- Section of a dry vacuum pump's stack: houses stage 3 and divides it from stage 2. 1,000 a year.
- Datum: front face, midway between the shafts; x right seen from the rear, y up, z rearward, mm.
- Ductile-iron claws, 139.7 across, turn about x ±50 at z 18.24–43.86; cold gaps 0.25 radially, 0.24 in front. Spacers of 55 diameter cross the dividing wall, gap 0.25.
- Round the left shaft, stage 2 delivers at 100–305° and stage 3 draws at 55–260°, anticlockwise from the right. Hubs of 49.85 radius cover the ports.
- Adjoining stators, at other temperatures: M12 rods (±122, ±72); 8 mm dowels (100, 84), (-100, ±84); 3 mm O-rings, the rear one housed here.
- A 16 mm ball relieves stage 3 into a 16 mm gallery at (0, 64.5).
- G1/8 nitrogen port, left; G1/8 gallery port, M8 probe and M20 x 1.5 plug over the ball, top.
- Powder, vacuum, 130 °C; no coating in the gas.

The section must hold 0.25 mm gaps and pass powder without trapping it. I make it in ductile iron, so that it grows like the claws, sand-cast, then milled and bored.

- **Bores:** chambers of 140.2 mm and wall bores of 55.5 mm give the gaps.
- **Ports:** the 18 mm wall needs no cored duct. One port is sunk 12 mm from each face, so they overlap by 6 mm and gas goes straight through. They end at 48 mm radius, which leaves 1.85 mm of land under the hubs.
- **Relief:** a 10 mm throat rises from the chamber's upper cusp to the ball. The ball stands in the gallery's path, so a 34 x 9 mm slot leads the gas past both sides.
- **Joints:** three radial dowel slots in the rear face keep the sections centred as they grow differently. A 2.3 mm groove squeezes the cord by 0.7 / 3 = 23%.
- **Outside:** between bosses and side ribs it follows the chambers, which saves iron.

CAD program (CadQuery, mm):

```python
"""Stator 3."""

import math

import cadquery as cq

PITCH_R = 50
TIP_R = 70
GAP = 0.15
BODY_W = 296
BODY_H = 200
BODY_CORNER = 40
DRAFT = 1
STOCK = 3
CAST_FILLET = 3
SHAFTS = ((-PITCH_R, 0), (PITCH_R, 0))
CHAMBER = 26  # width of the stage
RUNNING_GAP = 0.25
CHAMBER_D = 2 * (TIP_R - GAP + RUNNING_GAP)
WALL = 18
PORT_R, PORT_W, PORT_DEPTH, INLET_PORT = 40, 16, 12, (55, 260)  # angles run from the mesh, the way the rotor turns
OUTLET_PORT = (100, 305)
BLOW_OFF_Z = 27
BLOW_OFF_THROAT = 10
THROAT_RISE, THROAT_SEAT, THROAT_WALL = (45, 63), 1.5, 2.5  # its ends over the shafts, its chamfer, and the wall between it and the gallery
BYPASS_D = 16
BYPASS_RISE = 64.5
BYPASS_SLOT, BYPASS_SLOT_RISE = (34, 9), 68  # in stator 3 the gallery passes on both sides of the ball
SENSE_PORT = (-15, 9)  # in stator 3: nitrogen sweeps the gallery from here, and carries the exhaust's pressure back to its transmitter
SIDE_RIB_W, TIE_BOSS_Y, STATOR_FILLET = 32, 50, 6
GROOVE_W = 4
GROOVE_DEPTH = 2.3
BODY_RING_R = 77
TIE_BOLTS = [(x, y) for x in (-122, 122) for y in (-72, 72)]
DOWELS = ((100, 84), (-100, -84), (-100, 84))
DOWEL_D = 8
DOWEL_DEPTH = 11
DOWEL_SLOT = (10, 8.02)
PROBE_X = -65
SIDE_SEAT_X = BODY_W / 2 - 2
DILUTION_SEAT_D = 20
BLOW_OFF_THREAD = (20, 16)
PURGE_DRILL = 6
FINE_PITCH = 1.5
COLLAR_D = 55
WALL_BORE = COLLAR_D + 2 * RUNNING_GAP
G18 = 9.73  # G1/8
PITCH = {8: 1.25, G18: 0.907}
TAP_DEPTH = {8: 16, G18: 8}  # of blind threads
CLEAR = {12: 13.5}


def drill(body, d, depth, plane, mouth):
    """Drills against the normal of a named plane."""
    return body.cut(cq.Workplane(plane, origin=mouth).circle(d / 2).extrude(-depth))


def tap(body, d, plane, mouth):
    """Blind threads, drilled three pitches deeper."""
    body = drill(body, d, TAP_DEPTH[d], plane, mouth)
    return drill(body, round(d - PITCH[d], 1), TAP_DEPTH[d] + 3 * PITCH[d], plane, mouth)


def polar(r, angle):
    return (r * math.cos(math.radians(angle)), r * math.sin(math.radians(angle)))


def stator_outline(z):
    """Between the tie rods' bosses and a rib for the nitrogen ports, the wall follows the chamber."""
    side, top, rib = BODY_W / 2, BODY_H / 2 + STOCK, SIDE_RIB_W / 2
    rib_corner, r = CAST_FILLET + 1, TIP_R + WALL
    rib_root = math.asin((rib + STATOR_FILLET) / (r + STATOR_FILLET))
    boss_root = math.asin((TIE_BOSS_Y - STATOR_FILLET) / (r + STATOR_FILLET))
    # a quarter of the outline, from the rib up to the top, and which of its segments are arcs
    quarter = [
        (side, rib - rib_corner),
        (side - rib_corner, rib),
        (PITCH_R + (r + STATOR_FILLET) * math.cos(rib_root), rib),
        (PITCH_R + r * math.cos(rib_root), r * math.sin(rib_root)),
        (PITCH_R + r * math.cos(boss_root), r * math.sin(boss_root)),
        (PITCH_R + (r + STATOR_FILLET) * math.cos(boss_root), TIE_BOSS_Y),
        (side - STATOR_FILLET, TIE_BOSS_Y),
        (side, TIE_BOSS_Y + STATOR_FILLET),
        (side, top - BODY_CORNER),
        (side - BODY_CORNER, top),
    ]
    arcs = [True, False, True, True, True, False, True, False, True]

    outline = cq.Workplane("XY", origin=(0, 0, z)).moveTo(side, rib_corner - rib)
    for i, j in ((1, 1), (-1, 1), (-1, -1), (1, -1)):
        points = [(i * x, j * y) for x, y in quarter][:: i * j]
        outline = outline.lineTo(*points[0])
        for point, arc in zip(points[1:], arcs[:: i * j]):
            outline = outline.tangentArcPoint(point, relative=False) if arc else outline.lineTo(*point)
    return outline.close()


def port(angles, z):
    """A kidney port round the left-hand shaft."""
    start, end = angles
    middle = (start + end) / 2
    inner, outer = PORT_R - PORT_W / 2, PORT_R + PORT_W / 2
    return (
        cq.Workplane("XY", origin=(-PITCH_R, 0, z))
        .moveTo(*polar(outer, start))
        .threePointArc(polar(outer, middle), polar(outer, end))
        .tangentArcPoint(polar(inner, end), relative=False)
        .threePointArc(polar(inner, middle), polar(inner, start))
        .tangentArcPoint(polar(outer, start), relative=False)
        .close()
        .extrude(PORT_DEPTH)
    )


length, top = CHAMBER + WALL, BODY_H / 2
wall = length - CHAMBER

# The cast outline, drafted from its middle, with top and underside machined flat.
section = (
    stator_outline(length / 2)
    .extrude(length / 2, taper=DRAFT)
    .mirror("XY", (0, 0, length / 2), union=True)
    .intersect(cq.Workplane("XY").box(2 * BODY_W, BODY_H, length, centered=(True, True, False)))
)

# The chamber, and the groove round it
for x, y in SHAFTS:
    section = drill(section, CHAMBER_D, CHAMBER, "XY", (x, y, length))
ring_outer, ring_inner = BODY_RING_R + GROOVE_W / 2, BODY_RING_R - GROOVE_W / 2
section = section.cut(
    cq.Workplane("XY", origin=(0, 0, length))
    .slot2D(2 * (PITCH_R + ring_outer), 2 * ring_outer)
    .slot2D(2 * (PITCH_R + ring_inner), 2 * ring_inner)
    .extrude(-GROOVE_DEPTH)
)

# Three radial slots keep a hot section centred on a cooler one as it grows.
for x, y in DOWELS:
    section = section.cut(
        cq.Workplane("XY", origin=(x, y, length))
        .slot2D(*DOWEL_SLOT, math.degrees(math.atan2(y, x)))
        .extrude(-DOWEL_DEPTH)
    )

section = tap(section, 8, "ZX", (PROBE_X, top, length / 2))

# For the tie rods, and reamed for the dowels of the front face.
section = section.cut(cq.Workplane("XY").pushPoints(TIE_BOLTS).circle(CLEAR[12] / 2).extrude(length))
section = section.cut(cq.Workplane("XY").pushPoints(DOWELS).circle(DOWEL_D / 2).extrude(length))

# The wall's bores and ports
section = section.cut(cq.Workplane("XY").pushPoints(SHAFTS).circle(WALL_BORE / 2).extrude(wall))
section = section.cut(port(OUTLET_PORT, 0))
section = section.cut(port(INLET_PORT, wall - PORT_DEPTH))

# Nitrogen into the inlet port
section = drill(section, DILUTION_SEAT_D, STOCK, "ZY", (-SIDE_SEAT_X - STOCK, 0, PORT_DEPTH))
section = tap(section, G18, "ZY", (-SIDE_SEAT_X, 0, PORT_DEPTH))
section = drill(section, PURGE_DRILL, SIDE_SEAT_X - PITCH_R - PORT_R - PORT_W / 4, "ZY", (-SIDE_SEAT_X, 0, PORT_DEPTH))

# The gallery's bore ends before and behind the valve's throat.
bypass_stop = BLOW_OFF_THROAT / 2 + THROAT_WALL
section = drill(section, BYPASS_D, length - BLOW_OFF_Z - bypass_stop, "XY", (0, BYPASS_RISE, length))
section = drill(section, BYPASS_D, BLOW_OFF_Z - bypass_stop, "XY", (0, BYPASS_RISE, BLOW_OFF_Z - bypass_stop))
section = section.cut(
    cq.Workplane("XY", origin=(0, BYPASS_SLOT_RISE, 0)).slot2D(*BYPASS_SLOT).extrude(length)
)

# A G1/8 port whose tap drill goes on down to the gallery.
sense_mouth = (SENSE_PORT[0], top, SENSE_PORT[1])
section = tap(section, G18, "ZX", sense_mouth)
section = drill(section, round(G18 - PITCH[G18], 1), top - BYPASS_SLOT_RISE, "ZX", sense_mouth)

# A throat from the chamber's upper cusp, which the stage before delivers into; a cone of 90 degrees, and the ball's room under a plug.
(low, floor), seat, mouth = THROAT_RISE, BLOW_OFF_THROAT / 2 + THROAT_SEAT, (0, top, BLOW_OFF_Z)
section = drill(section, *BLOW_OFF_THREAD, "ZX", mouth)
section = drill(section, BLOW_OFF_THREAD[0] - FINE_PITCH, top - floor, "ZX", mouth)
section = drill(section, BLOW_OFF_THROAT, top - low, "ZX", mouth)
section = section.cut(
    cq.Workplane(obj=cq.Solid.makeCone(seat, 0, seat, cq.Vector(0, floor, BLOW_OFF_Z), cq.Vector(0, -1, 0)))
)

result = section
```
